The pilot of a small multirotor stands on this part, with rotor guards close on all sides. Datum: the craft's centre, at the top of the supports.

- Supports: six 16 mm pillars with M6 threads, at (±160, ±130) and (0, ±200).
- On top: a 3 mm rubber tread, glued down.
- Round it: 25 mm posts at (±82, ±290), and guard brackets that start 350 mm from the centre along each diagonal.
- Below: an electronics cover in the middle, 27 mm under the datum, and two cases at x = ±170, whose screw heads are 23 mm under it.
- Load: an 80 kg pilot, 800 N.
- Feet must not slide off the edge toward the rotors.
- Bare edges will meet boots, shins and hands.
- Rain and mud. 40 a year.

Feet that cannot slide off need a rim, and a rim also stiffens thin sheet. I fold all four edges of a 3 mm sheet up by 45 mm, so one piece is both floor and toe boards. It measures 500 mm across, which leaves 27 mm to the posts.

A full square would reach 354 mm along the diagonal and hit the guard brackets. So the corners are cut off: each toe board is only 440 mm long, and the open corners also let water out.

The sheet is 5052-H32, which takes a 4 mm inside bend without cracking, where 6061-T6 might not. It is laser-cut, then folded four times, with no tool to pay for. The boards' upper corners are rounded at 15 mm and the edges broken for shins and hands.

Six 6.6 mm holes match the pillars. The middle has no rib, so how far it gives under one foot has to be measured against the 23 to 27 mm below.

CAD program (CadQuery, mm):

```python
"""Deck. A tray: its four edges are folded up as toe boards."""

import cadquery as cq

FOUR = [(-1, -1), (1, -1), (1, 1), (-1, 1)]
CLEAR = {3: 3.4, 4: 4.5, 5: 5.5, 6: 6.6, 8: 9}
EDGE_BREAK = 0.3
DECK_W = 500
DECK_T = 3
TOE_H, TOE_LEN, TOE_BEND, TOE_CORNER = 45, 440, 4, 15
PILLARS = [(160 * i, 130 * j) for i, j in FOUR] + [(0, -200), (0, 200)]

DECK_FLAT = DECK_W / 2 - DECK_T - TOE_BEND

wall = DECK_W / 2
board = (
    cq.Workplane("XZ")
    .moveTo(DECK_FLAT - 10, 0)
    .lineTo(DECK_FLAT, 0)
    .tangentArcPoint((wall, DECK_T + TOE_BEND), relative=False)
    .lineTo(wall, TOE_H)
    .lineTo(wall - DECK_T, TOE_H)
    .lineTo(wall - DECK_T, DECK_T + TOE_BEND)
    .tangentArcPoint((DECK_FLAT, DECK_T), relative=False)
    .lineTo(DECK_FLAT - 10, DECK_T)
    .close()
    .extrude(TOE_LEN / 2, both=True)
    .edges("|X")
    .edges(">Z")
    .fillet(TOE_CORNER)
)
board = (
    board.edges()
    .filter(lambda edge: abs(edge.Center().y) > TOE_LEN / 2 - TOE_CORNER or edge.Center().z > TOE_H - 1)
    .filter(lambda edge: edge.Length() > DECK_T + 1)
    .chamfer(EDGE_BREAK)
)

part = (
    cq.Workplane("XY")
    .rect(2 * DECK_FLAT, 2 * DECK_FLAT)
    .extrude(DECK_T)
    .edges("|Z")
    .chamfer(DECK_FLAT - TOE_LEN / 2)
    .faces("|Z")
    .edges()
    .chamfer(EDGE_BREAK)
)
for i in range(4):
    part = part.union(board.rotate((0, 0, 0), (0, 0, 1), 90 * i))

holes = cq.Workplane("XY").pushPoints(PILLARS).circle(CLEAR[6] / 2).extrude(DECK_T)

result = part.cut(holes)
```
